Please design the end piece that joins a diagonal brace to its pivot. The brace is 40 x 40 mm aluminium profile, with a core in the middle of its end that is tapped M8, 28 mm deep.

Take the profile's end face as datum. The pivot axis lies 40 mm out from it, centred. There an M8 bolt passes through a fixed tongue, 23.8 mm thick and 40 mm wide. The tongue's end is rounded to a 20 mm radius about the pivot axis. The tongue's foot widens to 40 mm thick at 30 mm beyond the pivot axis. Depending on the brace, the joint is set at up to 55° from straight, then stays put. The bolt and its nut suit a joint 40 mm wide overall.

The worst load is 5.7 kN along the brace, push or pull, when the machine's carriage hits its end buffers. The air is humid. We need 96 a year.

The piece must straddle the tongue and pass 5.7 kN into the profile's core. I mill it from a 6061 block, as 96 a year doesn't justify a die.

A 24 mm slot gives the tongue 0.2 mm of play and leaves two 8 mm cheeks. Each cheek takes 2.85 kN: on the 8 mm bolt that is 2,850 / (8 x 8) = 45 MPa in bearing, which 6061 carries easily. The cheeks end in a 20 mm radius about the pivot, so they stay 10 mm clear of the tongue's foot at every angle up to 55°.

The base is 10 mm thick, with a 9 mm hole on the profile's axis. An M8 x 30 screw reaches 20 mm into the core, and its 13 mm head fits between the cheeks. The head is 8 mm high, so it stays 40 - 20 - 10 - 8 = 2 mm clear of the tongue's round end at every angle. The 8.5 mm pivot hole is drilled through both cheeks in one go, so that they line up.

The part in CadQuery (millimetres):

```python
"""Pivot fork."""

import cadquery as cq

P = 40  # aluminium profile, slot 8
CLEAR = {4: 4.5, 5: 5.5, 6: 6.6, 8: 9}
PIVOT = 40
PIVOT_BASE = 10
PIVOT_GAP = 24
PIVOT_HOLE = 8.5


def pivot_face():
    """The side of a pivot fork or tongue: it seats on y = 0."""
    return (
        cq.Workplane("XY")
        .moveTo(-P / 2, 0)
        .lineTo(P / 2, 0)
        .lineTo(P / 2, PIVOT)
        .threePointArc((0, PIVOT + P / 2), (-P / 2, PIVOT))
        .close()
        .moveTo(0, PIVOT)
        .circle(PIVOT_HOLE / 2)
    )


part = pivot_face().extrude(P)
gap = cq.Workplane("XY", origin=(0, PIVOT_BASE, P / 2)).box(
    2 * P, 2 * PIVOT, PIVOT_GAP, centered=(True, False, True)
)
bore = (
    cq.Workplane("XZ", origin=(0, 0, P / 2))
    .circle(CLEAR[8] / 2)
    .extrude(-(PIVOT_BASE + 1))
)

result = part.cut(gap).cut(bore)
```
